Every outside lead of an underwater drone ends in a sealed plug at the electronics housing, ten to a drone, so 30,000 a year. Design the plug's body. The housing's outer face is z = 0, z outward. Its socket is 12 mm in bore with a mouth of 12.7 mm, and neighbouring sockets are 14.2 mm apart. A retaining plate lies from z = 2.1 to 4.1, with a 10.6 mm notch for each plug. The body holds a connector insert whose flange, 9.2 x 1.5 mm, spans z = -9 to -7.5; behind it an insulating skirt of 7.9 mm runs to z = -2.5. Leads are 2 to 4.5 mm thick and are potted in. Water at 1.0 MPa must pass neither round the body nor through it if the lead's far end floods.

The water pushes the plug inward with 1.0 x π/4 x 12² = 113 N, so a collar takes it on the housing's face. At 13.8 mm across it leaves 0.4 mm to its neighbour, and it bears at about 5 MPa round the socket's mouth. Its 2 mm thickness lies just under the retaining plate.

The 11.9 mm spigot carries two O-rings of 1.5 mm cord in 9.6 mm grooves, squeezed by 20%. An 8 mm bore takes the insert's skirt and the resin, and leaves 0.8 mm of metal under the grooves. Between z = 0 and 2 the bore narrows to 7.5 mm. The resin, pushed in with 50 N, rests on that ledge at 8 MPa and doesn't depend on its bond alone.

A 10 mm tail, up to z = 10, passes the plate's notch and gives the resin length in which to seal round the end of the lead's sheath. The cores are bared deeper in, within the insert's insulating skirt, which keeps them off the metal. There the resin closes on the bare wire, so water from a flooded lead creeps no further along the cores. The body is round throughout, so at this number it comes complete off a bar lathe, and is then anodised.

The model, in build123d:

```python
"""Lead plug. z = 0 is its collar's face on the housing. The lead's sheath ends in the tail, and its cores are bared in the resin, within the insert's skirt, so no water creeps along them."""

from build123d import *

PLUG_PLAY = 0.1
SOCKET_D = 12
SPIGOT_L, SPIGOT_RINGS, COLLAR_D, COLLAR_T, TAIL_D, TAIL_L = 9, (2, 5.2), 13.8, 2, 10, 10
CORE_BORE, RESIN_D, WAIST = 7.5, 8, (0, 2)  # the waist bears the resin against the water
M12_SEAT = 1.5
M12_FLANGE = 9.2
SMALL_GLAND, SMALL_GROOVE_W = 1.2, 2  # for 1.5 mm cord
CUT = Mode.SUBTRACT


def half(*corners):
    """A half section in the XZ plane from corners (diameter, z) or (diameter, z, chamfer)."""
    plain, points = [Vector(c[0] / 2, c[1]) for c in corners], []
    for k, (corner, p) in enumerate(zip(corners, plain)):
        points += [p + (q - p).normalized() * corner[2] for q in (plain[k - 1], plain[(k + 1) % len(plain)])] if len(corner) > 2 else [p]
    return Plane.XZ * Face(Wire.make_polygon(points))


def groove(d0, d1, z, width):
    """Cuts a ring between two diameters, centred on z."""
    revolve(half((d0, z - width / 2), (d1, z - width / 2), (d1, z + width / 2), (d0, z + width / 2)), Axis.Z, mode=CUT)


INSERT_Z = M12_SEAT - SPIGOT_L  # where a plug's insert seats

spigot, seat, (low, high) = SOCKET_D - PLUG_PLAY, M12_FLANGE + 0.1, WAIST
with BuildPart() as part:
    revolve(half((RESIN_D, INSERT_Z), (seat, INSERT_Z), (seat, -SPIGOT_L), (spigot, -SPIGOT_L, 0.4), (spigot, 0), (COLLAR_D, 0), (COLLAR_D, COLLAR_T, 0.2),
                 (TAIL_D, COLLAR_T), (TAIL_D, TAIL_L, 0.3), (RESIN_D, TAIL_L), (RESIN_D, high), (CORE_BORE, high), (CORE_BORE, low), (RESIN_D, low)), Axis.Z)
    for z in SPIGOT_RINGS:
        groove(SOCKET_D - 2 * SMALL_GLAND, COLLAR_D, -z, SMALL_GROOVE_W)

result = part.part
```
